Cover for the electronics at a collaborative robot's elbow. People work beside it and may bump or lean on it. Datum: joint axis, z toward the cap.

The housing's rim is 190 mm long (x) and 155 wide, round-ended with flats and R32 blends; its wall is 5 mm. The rim lies at z = 124 where x is below -35 and rises evenly to 164 at x = 70. A 4 mm sponge gasket on it must end up 2.8 mm thick.

Four hexagon spacers, 5.5 mm across flats with M3 threads, end at z = 170.4, on a 92 mm circle at 45° to x. Terminals and plugs on a 106 mm board reach z = 169. The cap comes off for every repair there. IP54, 120 a year, with a simple two-part mould.

A moulded PC-ABS shell is light, insulating and blunt. It is 3 mm thick, with 10 mm rounding round the face, which stands at z = 184. Everything draws along z with 1.5° on the walls, so the mould needs no slides.

The lower edge follows the rim 2.8 mm above it. Four bosses seat on the spacers and set that gap, so no one can crush the gasket by overtightening. Each boss has a 6.6 mm pilot that finds its hexagon and a well that sinks the screw head out of reach of sleeves.

A sideways push must not load the screws alone. Four ribs, 1.6 mm thick at the foot, run down the wall and reach 5 mm into the housing, where they are filed to fit. They widen toward the face so that they draw from the mould, and their roots have only R1, to limit sink marks on the skin.

Ribs that simply cleared the housing by 1 mm would come too late. A pilot meets its hexagon after (6.6 - 5.5 / cos 30°) / 2 = 0.12 mm, but the ribs stand at 35° to x and would touch only after 1 / cos 35° = 1.2 mm along x, or 1 / sin 35° = 1.7 mm along y. The spacers would take the push alone and have to give by 1.1 or 1.6 mm before a rib touched; brass spacers some 25 mm high stay bent after about 0.2 mm. So the ribs' feet are moulded too long outward: at the rim they stand 1 mm past the line of the housing's wall, as the core of the cast housing may lie 1 mm off. On each cap they are filed at its first fitting, before the gasket is glued on, from their ends up to the cap's edge, until it just drops onto its spacers, with 0.1 mm of play at most. Even a push along y then meets them after 0.1 / sin 35° = 0.17 mm, when the spacers have given 0.05 mm. A cap stays with its housing, and a spare one is filed in the same way, before a new gasket goes on.

The face is level from end to end. A step of 6 mm down beyond x = -60 would cut through the 10 mm rounding and leave sharp edges of about 115° round the lower face and along the step's top, which can hurt someone who bumps into them. Nothing in or near the cap needs such a step, so there is none, and the 10 mm rounding runs unbroken all round.

The part in FreeCAD (millimetres):

```python
"""Elbow cap."""

import math
import FreeCAD as App
import Part
from FreeCAD import Vector

CLEARANCE = {3: 3.4, 4: 4.5, 5: 5.5, 6: 6.6, 8: 9.0, 10: 11.0, 12: 13.5}
LEAD = 0.5  # lead-in chamfer
PILOT = 3
END_TURNS, COIL_ROOM, END_PLATE = 4, 1, 10  # the potted end turns stay so far from the carrier's floor and from the end plate
PILLARS = 4
BELL_RIM = 36
PILLAR_LENGTHS = (8, 15)
BOARD_THICK = 2.4  # stiff enough for a key on its screw terminals
CAP_WALL = 3
CAP_EDGE = 10
CAP_DRAFT = 1.5
CAP_WELL = 7.4
CAP_FLOOR = 3
CAP_PILOT = (6.6, 2)
CAP_RIB, RIB_ANGLE, RIB_STOCK, RIB_REACH = (10, 1.6), 35, 1, 5  # the ribs' feet stand inside the housing's rim and take a push on the cap; they are moulded so far past the line of its wall, and filed to fit
ROOT_BLEND = 1  # inside corners at the roots of ribs and bosses, where more would sink the skin
GASKET_GAP = 2.8
BARREL_BLEND = 32

# The medium joint module, size 32
barrel = 154  # housing diameter at the seam
wall = 5
seat = 56  # the housing's shoulder
stack = 30
pillar_circle = 92

stack_start = seat + COIL_ROOM + END_TURNS
stack_end = stack_start + stack
plate_front = stack_end + END_TURNS + COIL_ROOM
carrier_end = plate_front + PILOT
plate_end = carrier_end + END_PLATE
bell_rim = plate_end + BELL_RIM
board = bell_rim + PILLAR_LENGTHS[0]
board_top = board + BOARD_THICK
pillar_top = board_top + PILLAR_LENGTHS[1]

# The elbow housing: z along the joint's axis, x along the side port
long = 190  # the section under the cap is a circle of this size with two flats
parting = ((-35, 124), (70, 164))  # (x, z) where the cap's rim leaves its low level, and where it reaches its high one
face = 184  # the cap's outer face
wide = barrel + 1

UP = Vector(0, 0, 1)


def pillars(z):
    places = []
    for k in range(PILLARS):
        angle = math.radians(45 + 360 * k / PILLARS)
        places.append(Vector(pillar_circle / 2 * math.cos(angle), pillar_circle / 2 * math.sin(angle), z))
    return places


def barrel_section(inset=0.0, z=0.0):
    """A circle with two flats and blended corners."""
    radius, flat, blend = long / 2 - inset, wide / 2 - inset, BARREL_BLEND - inset
    y = flat - blend
    x = math.sqrt((radius - blend) ** 2 - y ** 2)
    a = math.degrees(math.atan2(y, x))
    return Part.Wire([
        Part.makeCircle(radius, Vector(0, 0, z), UP, -a, a),
        Part.makeCircle(blend, Vector(x, y, z), UP, a, 90),
        Part.makeLine(Vector(x, flat, z), Vector(-x, flat, z)),
        Part.makeCircle(blend, Vector(-x, y, z), UP, 90, 180 - a),
        Part.makeCircle(radius, Vector(0, 0, z), UP, 180 - a, 180 + a),
        Part.makeCircle(blend, Vector(-x, -y, z), UP, 180 + a, 270),
        Part.makeLine(Vector(-x, -flat, z), Vector(x, -flat, z)),
        Part.makeCircle(blend, Vector(x, -y, z), UP, 270, 360 - a),
    ])


def above_parting(lift=0.0):
    """All that lies on the cap's side of the rim, from lift off it."""
    (x0, z0), (x1, z1) = parting
    back = lift * math.tan(math.atan2(z1 - z0, x1 - x0) / 2)
    points = [(-long, z0 + lift), (x0 - back, z0 + lift), (x1 - back, z1 + lift), (long, z1 + lift), (long, face + 80), (-long, face + 80)]
    outline = Part.makePolygon([Vector(x, -long, z) for x, z in points + points[:1]])
    return Part.Face(outline).extrude(Vector(0, 2 * long, 0))


def cap_dome(inset=0.0):
    """The cap's outside or, with an inset, its inside, drafted from the rim's low level."""
    low, top = parting[0][1], face - inset
    draft = (top - low) * math.tan(math.radians(CAP_DRAFT))
    dome = Part.makeLoft([barrel_section(inset, low), barrel_section(inset + draft, top)], True, True)
    return dome.makeFillet(CAP_EDGE - inset, [e for e in dome.Edges if e.CenterOfMass.z > top - 0.01])


def tapered(diameter, high, place):
    """A post or a core pin that widens upward by 0.6 of the cap's draft."""
    return Part.makeCone(diameter / 2, diameter / 2 + high * math.tan(math.radians(0.6 * CAP_DRAFT)), high, place)


def cap_wells():
    """The rooms of the four screws: a well for the head, and the hole in its floor."""
    floor = pillar_top + CAP_FLOOR
    wells = [tapered(CAP_WELL, face - floor + 1, place) for place in pillars(floor)]
    holes = [Part.makeCylinder(CLEARANCE[3] / 2, CAP_FLOOR + 1, place) for place in pillars(pillar_top)]
    return wells + holes


def cap_rib(angle):
    """A drafted rib up the cap's wall, and its foot, which leads into the housing."""
    (x0, z0), (x1, z1) = parting
    reach = long / 2 - wall + RIB_STOCK
    low = z0 + (z1 - z0) * min(1, max(0, (reach * math.cos(math.radians(angle)) - x0) / (x1 - x0))) - RIB_REACH
    high = face - low
    grow = high * math.tan(math.radians(0.6))
    u, v = CAP_RIB[0], CAP_RIB[1] / 2
    rib = Part.makeWedge(-u, 0, -v, -v - grow, -u - grow, u, high, v, v + grow, u + grow)
    rib = rib.rotated(Vector(0, 0, 0), Vector(1, 0, 0), 90)  # the wedge grows along y
    rib = rib.translated(Vector(reach, 0, low)).rotated(Vector(0, 0, 0), UP, angle)
    foot = rib.common(Part.makeCone(reach - LEAD, reach + LEAD, 2 * RIB_REACH, Vector(0, 0, low)))
    return rib, foot


foot = pillar_top - CAP_PILOT[1]
ribs, feet = zip(*(cap_rib(turn + side * RIB_ANGLE) for turn in (0, 180) for side in (-1, 1)))
bosses = [tapered(CAP_WELL + 3.6, face - foot - 1, place) for place in pillars(foot)]  # they seat over the pillars

inside = cap_dome(CAP_WALL)
cores = [*ribs, *bosses]
room = inside.cut(cores).removeSplitter()

# the roots lie both on the cap's inside and on a rib or boss
skin = inside.Shells[0]
roots = []
for edge in room.Edges:
    middle = edge.valueAt((edge.FirstParameter + edge.LastParameter) / 2)
    if middle.z < parting[0][1] + LEAD:
        continue
    point = Part.Vertex(middle)
    if skin.distToShape(point)[0] < 0.001 and min(core.distToShape(point)[0] for core in cores) < 0.001:
        roots.append(edge)
room = room.makeFillet(ROOT_BLEND, roots)

cover = cap_dome().common(above_parting(GASKET_GAP))
cover = cover.cut(room)
cover = cover.fuse(list(feet)).removeSplitter()
cover = cover.cut([Part.makeCone(CAP_PILOT[0] / 2 + LEAD, CAP_PILOT[0] / 2, CAP_PILOT[1], place) for place in pillars(foot)])
cover = cover.cut(cap_wells()).removeSplitter()

result = cover
Part.show(result)
```
